A 3 kg sumo robot gets under its opponent with this edge, which slides on the ring at 21° and carries up to 30 N. Measured up the slope from the edge, its seat is a steel nose that begins at 13 mm and has M2.5 threads at 16.5 mm, at 0, ±50 and ±95 mm from the middle; 4 mm screw heads stand on the nose at 25 mm, ±95.7 mm from the middle, and nothing may stand up in the opponent's way. The class gauge is 200 mm wide, use is indoors, and 300 are needed a year.

The edge wears on the ring, so I choose 420 stainless, hardened to 52 HRC. It is cut from 2 mm sheet and its holes are countersunk while soft. After hardening, both faces and the bevel are ground, which removes the distortion and leaves 1.5 mm.

The bevel is ground at the mounting angle, 21°, so it lies flat on the ring. Ground to a sharp corner, it would be 4.2 mm long and end in a knife edge with no radius, which can cut a hand and score the ring. So I give this edge a radius of 0.15 mm, stoned on after grinding; that sets the edge back by 0.7 mm and leaves 3.4 mm of the bevel flat. Places up the slope still count from the sharp corner. From there, the depth of 21.5 mm covers 8.5 mm of the nose and stops 1.5 mm short of the screw heads behind.

The overhang is 12.3 mm from the rounded edge. If 20 mm of the width takes the full 30 N at the edge, the stress is 30 x 12.3 / 7.5 mm³ = 49 MPa, which is little for this steel.

The five countersinks are 5.5 mm wide, so M2.5 heads lie flush. The width is 199.5 mm, and the blade needs no coat.

The model, in CadQuery:

```python
"""Blade. The edge's sharp corner, before rounding, lies on y, the top face on z = 0; the bevel lies flat on the floor."""

from math import radians, tan
import cadquery as cq

WIDTH = 199.5  # uncoated, it passes the class's 200 mm gauge
WEDGE = 21
BLADE_T, BLADE_DEPTH = 1.5, 21.5
EDGE_R = 0.15  # stoned on after grinding, so that the edge cuts neither hand nor ring
BLADE_HOLE_UP = 16.5
BLADE_HOLES_Y = (-95, -50, 0, 50, 95)
BLADE_HOLE = 2.9
BLADE_SINK = 5.5

blade = (
    cq.Workplane("XZ")
    .polyline([(0, 0), (BLADE_T / tan(radians(WEDGE)), -BLADE_T), (BLADE_DEPTH, -BLADE_T), (BLADE_DEPTH, 0)])
    .close()
    .extrude(WIDTH / 2, both=True)
    .edges("<X")
    .fillet(EDGE_R)
    .faces(">Z")
    .workplane(origin=(0, 0, 0))
    .pushPoints([(BLADE_HOLE_UP, y) for y in BLADE_HOLES_Y])
    .cskHole(BLADE_HOLE, BLADE_SINK, 90)
)

result = blade
```
